A robot joint is open at one end, where its electronics and brake sit. This part closes it. Heights z are from the joint's side-port axis; x points to that port.

- The housing is 117 mm across and cut off aslant, on the plane z = 33 mm + x·tan 24°.
- A self-adhesive foam gasket, 2 mm thick and 3.2 mm wide, lies between; it seals when squeezed by about a third. It must be centred while it is stuck on.
- Four posts with M3 threads stand 46 mm from the axis, at 45° to x; their tops are at z = 50.6 mm.
- The tallest thing inside is a 7 mm knob, 35 mm from the axis at right angles to x, reaching z = 55.6 mm.
- IP54, 0 to 50 °C, knocks from people nearby; no sharp edges.
- Removed for service with one hand tool.
- 6,000 a year.

At 6,000 a year a mould pays, and PC-ABS takes knocks. The wall is 2.4 mm, drafted 1° so that the cap leaves the mould along the joint's axis.

The rim follows the housing's 24° slope at a distance of 1.35 mm, which squeezes the 2 mm gasket by a third once the screws seat the cap on its posts. The posts set that gap, not the fitter's torque. Six ribs inside end in 1.1 mm tabs past the rim; they centre the gasket while it is stuck on. A bead 0.6 mm proud and 2.5 mm high runs round the rim; at the port, where the cap's upper edge rounds away behind it, it stands up to 0.8 mm proud.

The top slopes by 8° and passes the axis at z = 61 mm. Over the knob that leaves about 2.5 mm of air under the ceiling. A 7 mm radius rounds the upper edge. The screws sit in wells with 2 mm floors on the posts, so short M3 screws do and no head stands out. A notch leads each well out through the cap's edge.

The 3.4 mm screw holes lead into the sealed room, and toward the port the notches start 9 mm above the wells' floors, so water stands over those two screws when the cap faces up. Bare screw heads would set only hard faces against it. For IP54 a nylon sealing washer, 3.2 mm inside, 6 mm outside and 0.5 mm thick, therefore goes under each head; an M3x6 screw still reaches 3.5 mm into its post.

The edges of wells, notches and bead have a 0.5 mm radius, save the bead's upper edge, which has room for only 0.4 mm. Left sharp, the bead's lower edge would be a 66° corner opposite the port, where it overhangs the housing by up to 1.4 mm. The mould parts at the top of that lower radius. The notches are 9 mm wide, which gives the step inside the two wells toward the port room for its radius, and the corners of their floors are rounded too.

CAD program (CadQuery, mm):

```python
"""Large cap."""

import math
import cadquery as cq

CORE_DRAFT = 1.5
MOULD_DRAFT = 1
SCREW_CLEARANCE = 3.4
barrel_d = 117
rim, rim_slope = 33, 24
cap_top, cap_slope, cap_edge, cap_wall = 61, 8, 7, 2.4
deck, gasket_w = 17, 3.2
post_r, post_angles = 46, (45, 135, 225, 315)
GASKET_GAP = 1.35
GASKET_OUT = 0.4
CAP_RIBS, CAP_RIB, CAP_TAB = 6, 1, 1.1  # ribs in the cap end in tabs, so deep and so long, that centre the gasket
BEAD, BEAD_H = 0.6, 2.5
ROUND, BEAD_ROUND = 0.5, 0.4  # radii of the outside's edges, and of the bead's upper one, which has no room for more
WELL_D, WELL_NOTCH, WELL_WALL, WELL_FLOOR = 6.4, 9, 1.4, 2
BOARD, PLATE = 1.6, 2
BOARD_POST, PLATE_POST, CAP_POST = 10, 12, 8
r_barrel = barrel_d / 2
board_top = deck + BOARD_POST + BOARD
plate = board_top + PLATE_POST
cap_seat = plate + PLATE + CAP_POST


def tan(angle):
    return math.tan(math.radians(angle))


def polar(r, angle):
    return r * math.cos(math.radians(angle)), r * math.sin(math.radians(angle))


posts = [polar(post_r, angle) for angle in post_angles]


def above(z, angle, offset=0):
    """All the room above a plane through the axis at z that rises toward +X."""
    s, c = math.sin(math.radians(angle)), math.cos(math.radians(angle))
    plane = cq.Plane(origin=(-s * offset, 0, z + c * offset), xDir=(c, 0, s), normal=(-s, 0, c))
    return cq.Workplane(plane).rect(300, 300).extrude(200)


def above_rim(offset=0):
    return above(rim, rim_slope, GASKET_GAP + offset)


def turned(profile, x=0, y=0):
    """A turned outline (radius, z) about the upright axis at x, y."""
    return (
        cq.Workplane("XZ", origin=(x, y, 0))
        .polyline(profile).close()
        .revolve(360, (0, 0, 0), (0, 1, 0))
    )


def rib(inner, outer, width, z_tip, z_root, draft=CORE_DRAFT):
    """A round-ended rib along X that thickens from z_tip to z_root."""
    more = 2 * abs(z_root - z_tip) * tan(draft)
    return (
        cq.Workplane("XY", origin=((inner + outer) / 2, 0, z_tip))
        .slot2D(outer - inner, width)
        .workplane(offset=z_root - z_tip)
        .slot2D(outer - inner + more, width + more)
        .loft(ruled=True)
    )


def drafted_disc(r):
    return turned([(0, 0), (r, 0), (r - 90 * tan(MOULD_DRAFT), 90), (0, 90)])


def cap_dome(inset=0):
    """The cap's outside, or with inset its inside, before it is cut off at the rim."""
    return (
        drafted_disc(r_barrel + 0.9 - inset)
        .cut(above(cap_top, cap_slope, -inset))
        .faces(">Z").edges().fillet(cap_edge - inset)
    )


def cap_wells(wall, z):
    """The screws' wells from z up, each with a notch out through the cap's edge; with a wall, their bosses."""
    r, wide, lowest, wells = WELL_D / 2 + wall, WELL_NOTCH + 2 * wall, min(posts)[0], []
    for angle, (x, y) in zip(post_angles, posts):
        sill = z + (x - lowest) * tan(cap_slope)
        well = rib(post_r - wide / 2, r_barrel + wide, wide, sill, z + 23, MOULD_DRAFT)
        well = well.rotate((0, 0, 0), (0, 0, 1), angle)
        if not wall:  # round the notch's floor, so that its mouth has no corners
            well = well.faces("<Z").edges().fillet(ROUND)
        well = well.union(turned([(0, z), (r, z), (r + 22 * tan(MOULD_DRAFT), z + 22), (0, z + 22)], x, y))
        if not wall and sill > z + 1:  # the step from a high notch down into its well
            well = well.edges(cq.selectors.NearestToPointSelector((x, y, sill))).fillet(ROUND)
        wells.append(well)
    return wells


def cap_ribs():
    """They reach into the cap's wall, and as tabs past its rim, inside the gasket."""
    seat = r_barrel + GASKET_OUT - gasket_w
    gasket_room = turned(
        [(seat, 0), (1.5 * seat, 0), (1.5 * seat, cap_top), (seat, cap_top)]
    ).cut(above_rim())
    ribs = cq.Workplane()
    for angle in ((k + 0.5) * 360 / CAP_RIBS for k in range(CAP_RIBS)):
        foot = rim + polar(seat, angle)[0] * tan(rim_slope) - 1
        ribs = ribs.union(
            rib(seat - CAP_TAB, r_barrel + 2, CAP_RIB, foot, cap_top + 10, MOULD_DRAFT / 2)
            .rotate((0, 0, 0), (0, 0, 1), angle)
        )
    return ribs.intersect(above_rim(-CAP_TAB)).cut(gasket_room)


def cut_rounded(body, tool, radius):
    """Cuts the tool out of the body and rounds the mouth that it leaves in the body's skin."""
    skin, room = body.shells().val(), tool.val()

    def at_mouth(edge):
        middle = cq.Vertex.makeVertex(*edge.positionAt(0.5).toTuple())
        return middle.distance(room) < 0.01 and middle.distance(skin) < 0.01

    return body.cut(tool).edges().filter(at_mouth).fillet(radius)


def cap_outside():
    outside = (
        drafted_disc(r_barrel + 0.9 + BEAD)  # the bead
        .cut(above_rim(BEAD_H))
        .faces(">Z").edges().fillet(BEAD_ROUND)
        .union(cap_dome())
        .intersect(above_rim())
        .faces("%PLANE").sort(lambda face: face.Area())[-1]
        .edges().fillet(ROUND)  # the rim is the largest plane, and its edge the bead's lower one
    )
    for well in cap_wells(0, cap_seat + WELL_FLOOR):
        outside = cut_rounded(outside, well, ROUND)  # the mouth of well and notch
    screw_holes = (
        cq.Workplane("XY", origin=(0, 0, cap_seat + WELL_FLOOR))
        .pushPoints(posts)
        .circle(SCREW_CLEARANCE / 2)
        .extrude(-WELL_FLOOR)
    )
    return outside.cut(screw_holes)  # a nylon washer under each screw's head seals them


def cap_inside():
    inside = cap_dome(cap_wall)
    for boss in cap_wells(WELL_WALL, cap_seat):
        inside = inside.cut(boss)
    return inside.cut(cap_ribs())


def cap_tabs():
    return cap_ribs().cut(above_rim())


cap = cap_outside().cut(cap_inside()).union(cap_tabs())

result = cap
```
